The saddle tube of a scooter stands in the hollow head of a cast column. Its foot is held; higher up it needs a second support, and the head needs a lid against rain. One part should do both.

Datum: the tube's axis at the head's top face. The head is 74 mm across there, with a machined mouth of 68 mm, 8 mm deep. The tube is 25.07 mm thick, held from 81 to 97 mm below, and runs up through the lid. A clamping collar begins 34 mm above; the longer of the two slits that let it squeeze the tube reaches down to 14 mm above.

When the rider leans 12° with the saddle fully up, 204 N act sideways 250 mm above the datum. About the tube's foot, that makes some 750 N at your support. It is in plain view and matches the painted column. Yearly need: 20,000.

A support for 750 N that is also a visible lid calls for metal with a smooth outer form: die-cast A380, turned on its fits and then painted with the fits masked, as a coat of paint would fill the bore's gap.

Below the lid a spigot, 68.09 mm across and 7 mm deep, is pressed into the head's mouth. The press fit centres the tube, carries the side load straight into the head's wall and needs no screws.

The tube passes through a boss bored to 25.12 mm, which slips over it and leaves a thin gap for adhesive. The bore is 18 mm long, so the load spreads to about 750 / (25 × 18) = 1.7 MPa, and the bond shuts the water out.

Between spigot and boss the casting is a 3 mm roof, hollow below, which spares it a thick core that would cool slowly. The rim just above the spigot is still some 6.5 mm thick and cools last. The outside starts flush with the head at 74 mm and rounds over to a top 13 mm up, which sheds rain and stays 21 mm under the collar and 1 mm under the longer slit.

The part in CadQuery (millimetres):

```python
"""Head cap. z points up along the tube's axis; the datum, the head's top face, lies at z = 584."""

import cadquery as cq

STOCK = 0.5  # left on die castings where they are machined
LEAD = 0.5  # chamfer at the mouth of a fitted bore
HEAD_SIDE = [(28, 482), (33, 497), (36, 518), (37, 545), (37, 584)]  # radius, z
CAP_TOP = 597
TUBE_D = 25
HEAD_TOP = HEAD_SIDE[-1][1]
HEAD_MOUTH = 68
CAP_SPIGOT = 7
CAP_R, CAP_FOOT = HEAD_MOUTH / 2 + 0.045, HEAD_TOP - CAP_SPIGOT
CAP_BORE = TUBE_D + 0.12  # slips over the seat tube, and is bonded


def turned(*outline):
    """A body about z from an outline of points (radius, z)."""
    return cq.Workplane("XZ").polyline(outline).close().revolve(360, (0, 0, 0), (0, 1, 0))


def seat_bore(d, mouth, floor):
    """A fitted bore with a lead-in at its mouth, which faces down."""
    return turned((0, floor), (d / 2, floor), (d / 2, mouth + LEAD), (d / 2 + LEAD + 1, mouth - 1), (0, mouth - 1))


def head_cap_casting():
    r, hole, top = HEAD_SIDE[-1][0], TUBE_D / 2, CAP_TOP
    return (
        cq.Workplane("XZ")
        .polyline([
            (hole - 0.4, CAP_FOOT + 2),
            (15.8, CAP_FOOT + 2),
            (16.5, top - 4),
            (17.5, top - 3),
            (26, top - 3),
            (30, top - 6),
            (31, CAP_FOOT),
            (CAP_R + 0.4, CAP_FOOT),
            (CAP_R + 0.6, HEAD_TOP - STOCK),
            (r, HEAD_TOP - STOCK),
            (r - 0.2, HEAD_TOP + 3),
        ])
        .spline([(r - 2.4, top - 5), (r - 7, top - 1), (r - 12, top)], includeCurrent=True)
        .lineTo(hole - 1.1, top)
        .close()
        .revolve(360, (0, 0, 0), (0, 1, 0))
    )


result = (
    head_cap_casting()
    .cut(turned((CAP_R - 0.5, CAP_FOOT), (CAP_R, CAP_FOOT + 0.5), (CAP_R, HEAD_TOP), (40, HEAD_TOP), (40, CAP_FOOT)))
    .cut(seat_bore(CAP_BORE, CAP_FOOT + 2, CAP_TOP))
)
```
